Wrist cables of a welding robot pass through the hollow drive of its forearm roll joint. The drive's inner shaft spins at up to 2,900 rpm, and the cables must never touch it. Design the guard between them; it turns with the forearm.

Datum is the rear face of the forearm's steel spindle, positive toward the wrist. The spindle has a wall from 0 to 10 mm with a 37 mm hole, which is where the guard is held. In front of the wall is a recess 83 mm wide, closed at +22 mm by the forearm tube's end, which has a 46 mm opening. Twelve screw heads stand on the wall in this recess, and leave 63 mm free in the middle. Behind the wall the spinning shaft and its pulley have a 36 mm bore and reach back to -77 mm. Six screw heads on the pulley's rear face spin with it; they are 7 mm wide, lie on a 45 mm circle and reach back to -81.2 mm. The cables run straight from about -95 mm.

The bundle is 14 mm thick and twists 180 degrees each way. It needs at least 25 mm clear. Dry, 400 a year.

Cables will rub inside this sleeve for years, so I want a slippery material that doesn't wear their jackets: acetal, turned from bar.

The tail is 34 mm outside and 30 mm inside. That keeps 1 mm clear of the spinning bore all round, leaves a 2 mm wall, and gives the 14 mm bundle plenty of room to twist. It runs back to -86 mm, nearly 5 mm beyond the pulley's screw heads, so a sagging cable rests on the liner and not on anything that spins.

The screw heads set that length. A tail that stopped at -81 mm would pass the pulley's face by nearly 4 mm, but the heads would still reach 0.2 mm past its end, where a cable that bends aside can touch them. At -86 mm the cables still run straight. The bore's edges have a 1 mm radius at both ends, because sharp ones would wear the jackets that twist over them.

In the spindle's wall the diameter is 37.09 mm, a press of 0.09 mm in the 37 mm hole, which is easy for acetal. In front sits a 50 mm collar, 11.5 mm long. It stops the liner from sliding back into the drive, and because it is wider than the tube's 46 mm opening, the forearm tube shuts it in from the front with 0.5 mm to spare. If the press ever relaxes, the liner still can't leave its place. No screws or glue are needed.

The model, in CadQuery:

```python
"""J4 liner."""

import cadquery as cq

LEAD_IN = 0.5  # chamfer at every seat and spigot
J4_GEAR_OUT_Z = 25
J4_SEAT_X = -156
SPINDLE_WEB = 10
LINER_D, LINER_BORE, LINER_SEAT_D, LINER_TAIL, LINER_COLLAR = 34, 30, 37, 86, 50  # the tail reaches past the pulley's screw heads, which spin
LINER_ROUND = 1  # radius at both ends of the bore, where the cables twist over its edges
ROOT_X = -208

J4_OUT_X = J4_SEAT_X - J4_GEAR_OUT_Z
SPINDLE_L = J4_OUT_X - ROOT_X
TUBE_SPIGOT_L = 5

PRESS = 0.06  # interference of a pressed tube
COLLAR_TOP = SPINDLE_L - TUBE_SPIGOT_L - 0.5  # the forearm tube shuts its collar in

tail = (
    cq.Workplane("XY")
    .circle(LINER_D / 2)
    .extrude(-LINER_TAIL)
    .faces("<Z")
    .edges()
    .chamfer(LEAD_IN)
)
seat = (
    cq.Workplane("XY")
    .circle((LINER_SEAT_D + PRESS + 0.03) / 2)
    .extrude(SPINDLE_WEB)
    .faces("<Z")
    .edges()
    .chamfer(LEAD_IN)
)
collar = (
    cq.Workplane("XY", origin=(0, 0, SPINDLE_WEB))
    .circle(LINER_COLLAR / 2)
    .extrude(COLLAR_TOP - SPINDLE_WEB)
    .edges("%CIRCLE")
    .chamfer(LEAD_IN)
)

result = (
    tail.union(seat)
    .union(collar)
    .faces(">Z")
    .workplane(origin=(0, 0, COLLAR_TOP))
    .hole(LINER_BORE)
    .edges(cq.selectors.RadiusNthSelector(0))
    .fillet(LINER_ROUND)
)
```
